Four posts stand on a battery tray in a buoy's well and carry whatever is lowered onto it next. An M8 screw comes up through the tray into each post and reaches 17 mm into it. The tray above has a screw head at the same place, 13 mm across and 8 mm high, which must drop into the post and locate there although it is lowered blind on a rope. The battery's fittings rise 240 mm above the lower tray, and its side is 27 mm from the post's axis. Each post carries up to 500 N, in damp air. One buoy uses eight, so 240 are made a year.

At 250 mm the post clears the battery's highest fittings by 10 mm. It is sawn from 6061 bar, which is light on a tray that gets hoisted and needs no coating inside the well.

The top is a cup, 14.5 mm across and 10 mm deep. The 13 mm screw head fits with 0.75 mm of play on each side and doesn't touch the bottom, so the tray above rests on the post's rim. A 45° lead-in, 5 mm deep, catches a head that comes down out of line.

That lead-in opens to 24.5 mm and settles the bar. At 28.575 mm a rim 2 mm wide remains, about 170 mm², and 500 N presses on it with 3 MPa. A 25.4 mm bar would leave a rim of under half a millimetre. The foot has 24 mm of M8 thread in a 30 mm hole, so the screw draws up before it bottoms.

CAD program (FreeCAD, mm):

```python
"""Tray post. Tapped M8 below, with a cup on top for what stands on it."""

import FreeCAD as App
import Part
from FreeCAD import Vector

CUP_D, CUP_DEPTH, CUP_LEAD = 14.5, 10, 5  # takes the head of an M8 cap screw
ROD_THREAD = 24
ROD_HOLE = 30
TRAY_POST_D, TRAY_POST_H = 28.575, 250


def cup(top):
    bore = Part.makeCylinder(CUP_D / 2, CUP_DEPTH - CUP_LEAD, Vector(0, 0, top - CUP_DEPTH))
    lead = Part.makeCone(CUP_D / 2, CUP_D / 2 + CUP_LEAD, CUP_LEAD, Vector(0, 0, top - CUP_LEAD))
    return bore.fuse(lead)


def rod_hole():
    thread = Part.makeCylinder(4, ROD_THREAD)
    drill = Part.makeCylinder(3.4, ROD_HOLE - ROD_THREAD, Vector(0, 0, ROD_THREAD))
    return thread.fuse(drill)


part = Part.makeCylinder(TRAY_POST_D / 2, TRAY_POST_H)
part = part.cut(cup(TRAY_POST_H))
part = part.cut(rod_hole())

result = part.removeSplitter()
Part.show(result)
```
